- Job: a dark trim on the outside of a toy robot's left thigh. It closes the hole over the hip joint and draws the eye to it.
- Datum: hip axis, at the thigh's middle plane; x outward, z up.
- Thigh surface: domed, given by the thigh's own sections. It lies at about x = 18 on the axis and 21 just below, and falls away to the thigh's top, 17.6 mm above the axis.
- Hole on the axis: 5 mm, through the wall. The hip pivot turns behind it and ends at x = 15.4; nothing may touch it.
- A child may pull at it with 20 N, and it must not come loose.
- Needed: 60,000 a year.

A screw would show or reach into the pivot, so the cap is glued. A 4.9 mm peg enters the hole and centres it. The peg starts at x = 16 and so clears the pivot by 0.6 mm. A 2.4 mm bore from behind, ending at x = 20, keeps the peg from being a thick lump; the peg runs on to x = 21.3 and closes it.

The visible form is a 9 mm disc on the axis, from which the peg's end stands out as a stud, by up to 2 mm on its upper side, a short 5 mm bar above it, and an arched band between radii 8.5 and 15 mm. Around the peg it stands 1.8 mm proud of the thigh.

The back is cut to the thigh's own surface with 0.12 mm left for glue, so the bond covers the face as well as the peg. At the top of the arch the thigh curves away to x = 9.2, so the form is drawn from a plane at x = 9, inside the thigh, and the back follows the thigh right to the edge. A flat back at x = 11.5 would leave the top of the arch a lip only 0.8 mm thick, up to 1.3 mm off the thigh with no glue under it, and a child's fingernail could lift the cap there. The mould parts along the curved rim of the back, as it must around the disc in any case. ABS in its own colour needs no paint. The pull of 20 N is to be tested on glued samples.

The model, in build123d:

```python
"""Left hip cap."""

import math
from bisect import bisect
from functools import cache
from itertools import accumulate
from build123d import *

FLANK = Plane.YZ
DOWN_FLANK = Plane((0, 0, 0), x_dir=(0, 0, -1), z_dir=(1, 0, 0))


def cross_section(x, y0, y1, z0, z1, n, mid, slope, side):
    """The outline across X at x: y0 to y1 wide at height mid, z0 to z1 high. n: 2 an ellipse, 3 full, 6 nearly square; (above, below) if they differ. Both halves lean in from mid by slope, the draft."""
    y, half, edges = (y0 + y1) / 2, (y1 - y0) / 2, []
    for high, power in zip((z1 - mid, z0 - mid), n if isinstance(n, tuple) else (n, n)):
        if abs(high) < 1e-6:
            edges.append(Edge.make_line((x, y1, mid), (x, y0, mid)))
            continue
        lean = min(slope * abs(high), 0.6 * half)
        turns = [k * math.pi / 400 for k in range(401)]
        rise = [abs(math.sin(t)) ** (2 / power) if 0 < k < 400 else 0 for k, t in enumerate(turns)]
        fine = [Vector(x, y + (half - lean * r) * math.copysign(abs(math.cos(t)) ** (2 / power), math.cos(t)), mid + high * r) for t, r in zip(turns, rise)]
        run = [0, *accumulate((b - a).length for a, b in zip(fine, fine[1:]))]
        spots = [(bisect(run, s := run[-1] * k / 12) - 1, s) for k in range(1, 12)]
        points = [fine[0], *(fine[i] + (fine[i + 1] - fine[i]) * ((s - run[i]) / (run[i + 1] - run[i])) for i, s in spots), fine[-1]]
        ways = [Vector(0, -lean, way * high).normalized() * (run[-1] / 12) for way in (1, -1)]
        edges.append(Edge.make_spline(points, ways, parameters=list(range(13)), scale=False))
    return Wire([edges[side < 0], Edge.make_line((x, y0, mid), (x, y1, mid))] if side else edges)


def rounded(s, depth, how):
    """Rows that close the end s over depth: a "dome", a barrel about "y" or "z" (which narrows at its tip, for draft), or "flat" with an edge of that radius."""
    x, y0, y1, z0, z1, n, mid = s
    y, out = (y0 + y1) / 2, []
    for f in (0.12, 0.2, 0.3, 0.4, 0.5, 0.6, 0.7, 0.8, 0.87, 0.93, 0.97, 0.99, 1):
        fy, fz = {"dome": (f, f), "y": (1, f), "z": (f, 1 - (1 - f) ** 4 * 1.3), "flat": (1, 1)}[how]
        edge = abs(depth) * (1 - f) * (how == "flat")
        out.append((x + depth * (1 - math.sqrt(1 - f * f)), y + (y0 - y) * fy + edge, y + (y1 - y) * fy - edge, mid + (z0 - mid) * fz + edge, mid + (z1 - mid) * fz - edge, n, mid))
    return out


def even(rows):
    """Rows at even steps, on curves that pass through the given ones and never overshoot them: a loft through uneven sections bulges."""
    flat = [(*r[:5], *(r[5] if isinstance(r[5], tuple) else (r[5], r[5])), r[6]) for r in rows]
    steps = [math.hypot(b[0] - a[0], max(abs(v - u) for u, v in zip(a[1:5], b[1:5]))) for a, b in zip(flat, flat[1:])]
    rates = [[(v - u) / h for u, v in zip(a, b)] for a, b, h in zip(flat, flat[1:], steps)]
    slopes = [rates[0], *([2 * p * q / (p + q) if p * q > 0 else 0 for p, q in zip(a, b)] for a, b in zip(rates, rates[1:])), rates[-1]]
    out, count = [], min(max(round(sum(steps) / 15), 20), 40)
    for i in range(count):
        s, k = i * sum(steps) / (count - 1), 0
        while k < len(steps) - 1 and s > steps[k]:
            s, k = s - steps[k], k + 1
        t, h = s / steps[k], steps[k]
        r = [(1 + 2 * t) * (1 - t) ** 2 * a + t * (1 - t) ** 2 * h * p + t * t * (3 - 2 * t) * b + t * t * (t - 1) * h * q for a, b, p, q in zip(flat[k], flat[k + 1], slopes[k], slopes[k + 1])]
        out.append((*r[:5], (r[5], r[6]), r[7]))
    return out


def laid(rows, wall, start, end, past):
    rows = [(*r[:5], r[5] if len(r) > 5 else 2.5, r[6] if len(r) > 6 else (r[3] + r[4]) / 2) for r in rows]
    if wall:
        slope = lambda k, i: (rows[min(k + 1, len(rows) - 1)][i] - rows[max(k - 1, 0)][i]) / (rows[min(k + 1, len(rows) - 1)][0] - rows[max(k - 1, 0)][0])
        rows = [(r[0], *(r[i] + wall * math.hypot(1, slope(k, i)) * (1 if i % 2 else -1) for i in range(1, 5)), *r[5:]) for k, r in enumerate(rows)]
    for way, how in ((1, start), (-1, end)):
        first, rest = (rows[0], rows[1:]) if way > 0 else (rows[-1], rows[-2::-1])
        first = (first[0] + way * (wall if how else -past * bool(wall)), *first[1:])
        rows = ((rounded(first, way * max(how[0] - wall, 1), how[1]) if how else [first]) + rest)[::way]
    return even(rows)


def body(rows, wall=0.0, start=None, end=None, side=0, past=1.0, draft=1.5, at=Plane.XY):
    """A smooth solid along X through rows (x, y0, y1, z0, z1, n, mid); n and mid may be left off; mid = z0 (a flat bottom) is for solid bodies with square or dome ends only.
    start, end: (depth, "dome", "y", "z" or "flat") closes that end inside the first or last x, round or with an edge radius, and the next row lies further in than depth; None cuts it square and leaves it open.
    With wall: the room inside, which runs past an open end. side: 1 or -1 gives only what lies above or below mid; a room then reaches 1 past it, so that a half shell is the one less the other. at: where X, Y and Z lie."""
    rows = [(*r[:6], r[6] - side * bool(wall)) for r in laid(rows, wall, start, end, past)]
    near = [(rows[max(k - 1, 0)], rows[min(k + 1, len(rows) - 1)]) for k in range(len(rows))]
    steep = [min(math.hypot(1, max(abs(b[1] - a[1]), abs(b[2] - a[2])) / (b[0] - a[0])), 4) for a, b in near]
    return Solid.make_loft([at * cross_section(*r, math.tan(math.radians(draft)) * s, side) for r, s in zip(rows, steep)])


def tan(degrees):
    return math.tan(math.radians(degrees))


def polar(radius, degrees, centre=(0, 0)):
    return centre[0] + radius * math.cos(math.radians(degrees)), centre[1] + radius * math.sin(math.radians(degrees))


def pin(plane, at, start, end, d, draft=0.0):
    """A round pin or hole from one height to another; d holds at start, and it widens by draft."""
    foot = Plane(plane.from_local_coords((at[0], at[1], start)), x_dir=plane.x_dir, z_dir=plane.z_dir * math.copysign(1, end - start))
    long = abs(end - start)
    return Solid.make_cone(d / 2, d / 2 + long * tan(draft), long, foot) if draft else Solid.make_cylinder(d / 2, long, foot)


THIGH_ROWS = [(-17.6, -18.5, 18.5, -20, 17.5, (2.3, 4), 0), (4, -20, 19, -21, 21.3, (2.6, 4), 0), (14, -21.3, 19, -21.6, 22.8, (2.9, 4), 0), (26, -22, 18.5, -21.5, 21.8, (3, 3.6), 0), (40, -20.5, 17.5, -19.6, 19.6, (3, 3.2), 0)]
THIGH_ENDS = dict(start=(17.5, "dome"), end=(7, "dome"))
CAP_D, CAP_ARC, CAP_BACK, CAP_PROUD, CAP_GAP = 9, (8.5, 15), 9, 1.8, 0.12  # CAP_BACK lies inside the thigh, so that the cap's back follows the thigh to the edge


def thigh_body(side, wall=0.0):
    return body(THIGH_ROWS, wall, side=side, at=DOWN_FLANK, **THIGH_ENDS)


@cache
def make_left_hip_cap():
    inner, outer = CAP_ARC
    with BuildSketch(FLANK.offset(CAP_BACK)) as shape:
        Circle(CAP_D / 2)
        Rectangle(5, inner + 1, align=(Align.CENTER, Align.MIN))
        SlotArc(Edge.make_three_point_arc(*(polar((inner + outer) / 2, a) for a in (25, 90, 155))), outer - inner)
    with BuildPart() as part:
        add(Solid.extrude(shape.sketch.face(), (20, 0, 0)) & thigh_body(1, -CAP_PROUD))
        add(thigh_body(1, -CAP_GAP), mode=Mode.SUBTRACT)
        add(pin(FLANK, (0, 0), 16, 21.3, 4.9))
        add(pin(FLANK, (0, 0), 15, 20, 2.4), mode=Mode.SUBTRACT)
    return part.part


result = make_left_hip_cap()
```
